The first gear of a servo's reduction sits on the motor's shaft. Heights are from the motor's front face.

- Shaft: 1.0 mm across, round up to 1.7 mm, then with a flat 0.4 mm from its axis up to 3.2 mm.
- It drives a brass wheel of 29 teeth, module 0.3, 20 degrees, at 5.55 mm centre distance. The wheel's profile shift can follow the pinion's.
- The wheel's teeth lie between 1.6 and 2.8 mm; it can sink 0.05 and rise 0.2 mm.
- A fixed plastic face lies at 1.3 mm.
- The motor is fitted from below with the pinion on, through a 4.04 mm hole.
- 16 mN m at stall, up to 22,000 rpm, greased.
- 20,000 a year.

The centre distance leaves eight teeth: 2 x 5.55 / 0.3 is 37, less 29. Their load is small, 16 mN m / 1.2 mm = 13 N, so free-cutting brass will do, hobbed on bar and broached for the shaft.

Eight plain teeth would be badly undercut. A profile shift of +0.45 cures most of that and leaves 0.45 mm of metal between root and bore, where an unshifted gear has 0.3. The shift also sharpens the tips, so they are cut down to 3.2 mm across, which leaves lands of about 0.1 mm and passes the hole.

The pinion is 1.8 mm long, from 1.4 to 3.2 mm, and covers the wheel at both ends of its float. The D-shaped bore has 0.02 mm of play for retaining compound, so nothing is pressed against the motor's bearings. A countersink below takes the round part of the shaft, and the pinion stops where the flat begins.

CAD program (CadQuery, mm):

```python
"""Motor pinion. Its lower end lies at z = 0, which is 1.4 mm above the motor's front face."""

import math
import cadquery as cq

LEAD_IN = 0.3
MESH_1 = (0.3, 8, 29, 0.45, 20)


def tip_d(gear):
    module, teeth, shift, _ = gear
    return module * (teeth + 2 + 2 * shift)


def pinion_of(mesh):
    return mesh[0], mesh[1], mesh[3], mesh[4]


def polar(r, angle, centre=(0, 0)):
    return centre[0] + r * math.cos(math.radians(angle)), centre[1] + r * math.sin(math.radians(angle))


MOTOR_PINION_D = 3.2
MOTOR_PINION_H = 1.8
MOTOR_PINION_PLAY = 0.02  # it slips onto the shaft's flat, with retaining compound
MOTOR_SHAFT_D = 1.0
MOTOR_FLAT = 0.4


def turned(points):
    """A solid of revolution about Z, from the (radius, height) points of its half section."""
    return cq.Workplane("XZ").polyline(points).close().revolve(360, (0, 0, 0), (0, 1, 0))


def teeth_outline(gear, thinned=0.0, tip=None):
    """An involute spur gear with a tooth on +x; tip cuts the teeth down to that diameter."""
    module, teeth, shift, pressure_angle = gear
    pitch_r, alpha = module * teeth / 2, math.radians(pressure_angle)
    base_r, root_r = pitch_r * math.cos(alpha), pitch_r - module * (1.25 - shift)
    tip_r = (tip or tip_d(gear)) / 2
    thickness = module * (math.pi / 2 + 2 * shift * math.tan(alpha)) - thinned

    def half_angle(r):
        roll = math.acos(min(base_r / r, 1))
        return math.degrees(thickness / (2 * pitch_r) + math.tan(alpha) - alpha - math.tan(roll) + roll)

    foot_r = max(base_r, root_r)
    middle_r = foot_r + 0.4 * (tip_r - foot_r)
    step = 360 / teeth
    outline = cq.Workplane("XY").moveTo(*polar(root_r, -half_angle(root_r)))
    for k in range(teeth):
        a = k * step
        if foot_r > root_r:
            outline = outline.lineTo(*polar(foot_r, a - half_angle(foot_r)))
        outline = (
            outline
            .threePointArc(polar(middle_r, a - half_angle(middle_r)), polar(tip_r, a - half_angle(tip_r)))
            .threePointArc(polar(tip_r, a), polar(tip_r, a + half_angle(tip_r)))
            .threePointArc(polar(middle_r, a + half_angle(middle_r)), polar(foot_r, a + half_angle(foot_r)))
        )
        if foot_r > root_r:
            outline = outline.lineTo(*polar(root_r, a + half_angle(root_r)))
        outline = outline.threePointArc(polar(root_r, a + step / 2), polar(root_r, a + step - half_angle(root_r)))
    return outline.close()


def countersink(d, z, way):
    """A 90 degree countersink that is d across at height z."""
    return turned([(0, z), (d / 2, z), (0, z + way * d / 2)])


def motor_seat(play=0.0):
    """The motor shaft's section at its flat."""
    r, flat = (MOTOR_SHAFT_D + play) / 2, MOTOR_FLAT + play / 2
    y = math.sqrt(r**2 - flat**2)
    return cq.Workplane("XY").moveTo(flat, y).threePointArc((-r, 0), (flat, -y)).close()


result = (
    teeth_outline(pinion_of(MESH_1), tip=MOTOR_PINION_D)
    .extrude(MOTOR_PINION_H)
    .cut(motor_seat(MOTOR_PINION_PLAY).extrude(MOTOR_PINION_H))
    .cut(countersink(MOTOR_SHAFT_D + 2 * LEAD_IN, 0, 1))
)
```
